Each coil of our dry transformer is wound on an insulating former, which then slides over a core limb and keeps the live copper off it.

The limb is 65 x 110 mm, with a 1 mm steel tie plate on its front and rear faces. Wedges of 1, 1.5 or 2 mm, 60 mm wide, are driven in over the plates to hold the coil. All this steel is earthed.

Heights count from the lower edge of the core window. An end board's top at 2 mm carries the former, and the top yoke is at 166 mm. The copper lies between 8 and 158 mm.

Creepage from copper to earthed steel must be at least 6.3 mm, and the insulation is tested at 2.5 kV for a minute. Copper strip is wound on under tension and may reach 130 °C. Neighbouring coils are close, so every millimetre of width counts. Make 1,800 a year.

The former is a thin rectangular sleeve of resin-coated glass cloth, wound on the same mandrel that then supports it while the copper goes on. The cloth therefore need not bear the winding tension alone. Winding gives an even wall and no seam for a voltage to break through.

The bore is 66 x 115 mm. That leaves 0.5 mm at each side of the limb, and 1.5 mm over each tie plate for the middle size of wedge; the other two sizes take up a stack that is over or under size.

The wall is 1 mm, so it adds only 2 mm to the coil's width. The corners have a radius of 2 mm inside and 3 mm outside, so the cloth wraps round them at full thickness.

At 162 mm high, it stands 6 mm beyond the copper at both ends. Creepage over the edge to the limb is 6 + 1 + 0.5 = 7.5 mm. It ends 2 mm below the yoke.

The part in build123d (millimetres):

```python
"""Former, standing on z = 0, which is 2 mm above the lower edge of the core window."""

from build123d import *

STACK = 110
LIMB = 65  # width of limbs and lower yoke, for 1.67 T
TIE_T = 1
TIE_Y = STACK / 2 + TIE_T
COIL_H = 162
WEDGE_T = 1.5
BORE_W, BORE_L, BORE_R, FORMER_T = LIMB + 1, 2 * (TIE_Y + WEDGE_T), 2, 1
FORMER_X, FORMER_Y, FORMER_R = BORE_W / 2 + FORMER_T, BORE_L / 2 + FORMER_T, BORE_R + FORMER_T
DUCT = 6


def coil_plan(build=0, ducts=0):
    """The outline over so much winding: tight at the sides, and rounder at the ends with each duct."""
    rise = build + ducts * DUCT
    return RectangleRounded(2 * (FORMER_X + build), 2 * (FORMER_Y + rise), FORMER_R + rise, mode=Mode.PRIVATE)


outer = coil_plan()
inner = coil_plan(-FORMER_T)
h = COIL_H

with BuildPart() as piece:
    with BuildSketch():
        add(outer)
        add(inner, mode=Mode.SUBTRACT)
    extrude(amount=h)

result = piece.part
```
